Front closure of an explosion-proof thermal camera housing, 100 a year. It holds the window and the camera core, and comes off forward for service.

Datum: the housing's rim, and the optical axis.

- Housing: 66 mm outside, bore 50, O-ring 50 x 1.5 in a recess 52.3 mm across and 2 mm deep at its mouth; M3 threads on a 58 mm circle, six evenly spaced
- At least 12.5 mm of flamepath beyond the O-ring
- Germanium window 38 x 8 mm, cemented over at least 10 mm of path
- Camera core behind: flange 49.2 mm across and 6 thick, four M3 screws from the back on a 44 mm circle; its nose is 28 mm across and 9 long, and needs a clear view
- Explosion 1 MPa, test 1.5 MPa
- The close fit may stick after years outdoors, and must still come out without levering at the rim

An explosion pushes the window outward with about 1.1 kN, so it must not depend on cement alone. The glass goes in from behind against a 3 mm lip round a 34 mm eye. Its edge and the lip's face together give 8 + 2.1 = 10.1 mm of cemented path.

The part is turned from 304 tube. A 6 mm flange covers the housing's rim, and a spigot 15 long and 49.9 across enters it. Past the O-ring's recess and the lead-in, 12.5 mm of flamepath remain. Six countersunk M3 screws hold the flange; in the test the pressure acts out to the O-ring's recess, 52.3 across, and each bears about 3,220 / 6 = 540 N.

The ring of metal round the window is just under 6 mm wide and takes two sets of four M3 holes on the 44 mm circle. Those from the back hold the core. Those from the front, turned 45° between them, take a puller and are plugged with short screws. All eight are blind.

CAD program (CadQuery, mm):

```python
"""Thermal bezel. z points forward along the optical axis, from 0 at the bezel's front face; the housing's rim is at z = -6."""

import cadquery as cq

CLEAR = {3: 3.4, 4: 4.5, 5: 5.5, 6: 6.6, 8: 9, 10: 11}  # ISO 273 clearance holes
LEAD_IN = 0.5
UPPER_D = 66
UPPER_SCREW_R = 29
MODULE_SCREW_R = 22
UPPER_BEZEL_T = 6
UPPER_EYE_D = 34
UPPER_SPIGOT = 15
UPPER_BORE = 50
UPPER_R = UPPER_D / 2


def countersunk(body, r, count, start=0, d=CLEAR[3], depth=18):
    """For ISO 10642 M3, in a face at z = 0."""
    return (
        body.copyWorkplane(cq.Workplane("XY"))
        .polarArray(r, start, 360, count)
        .cskHole(d, COUNTERSINK, 90, depth)
    )


UPPER_GLASS = 38
BEZEL_LIP = 3
COUNTERSINK = 6.8
UPPER_BEZEL_BACK = -UPPER_BEZEL_T - UPPER_SPIGOT
UPPER_EYE = [
    (UPPER_R, -UPPER_BEZEL_T),
    (UPPER_R, -LEAD_IN),
    (UPPER_R - LEAD_IN, 0),
    (UPPER_EYE_D / 2 + LEAD_IN, 0),
    (UPPER_EYE_D / 2, -LEAD_IN),
    (UPPER_EYE_D / 2, -BEZEL_LIP),
    (UPPER_GLASS / 2 + 0.1, -BEZEL_LIP),
    (UPPER_GLASS / 2 + 0.1, UPPER_BEZEL_BACK),
]
THERMAL_BEZEL_PROFILE = [
    (UPPER_BORE / 2 - 0.55, UPPER_BEZEL_BACK),
    (UPPER_BORE / 2 - 0.05, UPPER_BEZEL_BACK + LEAD_IN),
    (UPPER_BORE / 2 - 0.05, -UPPER_BEZEL_T),
    *UPPER_EYE,
]


def module_holes(body):
    """All are blind. Those in front take the puller that draws the bezel, and short screws plug them; between them the camera core is screwed on from behind"""
    return (
        countersunk(body, MODULE_SCREW_R, 4, 0, 3, 7.5)
        .copyWorkplane(cq.Workplane("XY", origin=(0, 0, UPPER_BEZEL_BACK)))
        .polarArray(MODULE_SCREW_R, 45, 360, 4)
        .circle(3 / 2)
        .cutBlind(6)
    )


bezel = (
    cq.Workplane("XZ")
    .polyline(THERMAL_BEZEL_PROFILE)
    .close()
    .revolve(360, (0, 0, 0), (0, 1, 0))
)
bezel = countersunk(bezel, UPPER_SCREW_R, 6, 30)
bezel = module_holes(bezel)

result = bezel
```
